This piece takes 450 W from a processor's lid and passes it to eight 6 mm heat pipes. We need 20,000 a year.

Datum: centre of the lid's top, z up, x along the pipes. The lid is 70 (x) by 50. The pipe axes lie at z = 6.5 and y = ±3.4, ±10.2, ±17 and ±23.8. The two middle pipes are straight to x = ±33, the others to ±27; beyond that they curve upward. A cover closes the pipes' upper halves and comes down beside your part in a channel 58.4 wide. From z = 2 to 4.5, mounting brackets leave an opening of 73 x 59.

Up to 1,300 N presses the part on the lid. The pipes can't stand more than about 180 °C during assembly. The assembly fixture locates this part at its four corners. The face on the lid must be flat within 0.05 in the finished cooler.

Heat has to spread sideways and cross into the pipes with little loss, so I choose copper. Over the lid's area, the 3.45 mm under the grooves costs 450 x 0.00345 / (390 x 0.0035), about 1.1 K.

The plate is milled from drawn flat, 72 x 58, which covers the lid all round. A 3 mm slab carries a bed up to the pipe axes at 6.5. The bed is 54 long, where the outer pipes start to curve, and a tongue 13.6 wide runs on to 64 under the two middle pipes.

The grooves have a 3.05 radius, which leaves 0.05 for low-melting solder, and they're open at both ends so that the cutter runs straight through. Nickel plating keeps the copper clean for soldering. Notches of 3.5 x 3 at the corners give the fixture its hold. Soldering can warp the plate, so its contact face is skimmed afterwards and stays bare.

The model, in OpenSCAD:

```openscad
// Contact plate. A slab with notched corners; on it a grooved bed, which runs on under the two middle pipes.

$fn = 96;

PIPE_D = 6;
PIPE_PITCH = 6.8;
PIPE_Z = 6.5;
PIPES = [[45, 9, 22, 143.5, 1], [39, 20.5, 23, 143.5, -1], [39, 32, 25, 145, 1], [39, 43.5, 27.5, 142.5, -1]];
SOLDER_GAP = 0.05;
SEAT_D = PIPE_D + 2 * SOLDER_GAP;
GROOVES = [for (i = [-len(PIPES) : len(PIPES) - 1]) (i + 0.5) * PIPE_PITCH];
PLATE_L = 72;
PLATE_W = 58;
SLAB_T = 3;
NOTCH_L = 3.5;
NOTCH_W = 3;
BED_L = 54;  // the grooves end where the pipes begin to bend
TONGUE_L = 64;
TONGUE_W = 2 * PIPE_PITCH;
CORNER_R = 2.5;

// A block with a notch at each corner, the notches' inner corners rounded.
module cross_block(length, width, inner_l, inner_w, height) {
    linear_extrude(height)
        offset(r = -CORNER_R)
            offset(delta = CORNER_R) {
                square([length, inner_w], center = true);
                square([inner_l, width], center = true);
            }
}

module slab() {
    cross_block(PLATE_L, PLATE_W, PLATE_L - 2 * NOTCH_L, PLATE_W - 2 * NOTCH_W, SLAB_T);
}

module bed() {
    cross_block(TONGUE_L, PLATE_W, BED_L, TONGUE_W, PIPE_Z);
}

module grooves() {
    for (y = GROOVES)
        translate([0, y, PIPE_Z])
            rotate([0, 90, 0])
                cylinder(d = SEAT_D, h = PLATE_L, center = true);
}

difference() {
    union() {
        slab();
        bed();
    }
    grooves();
}
```
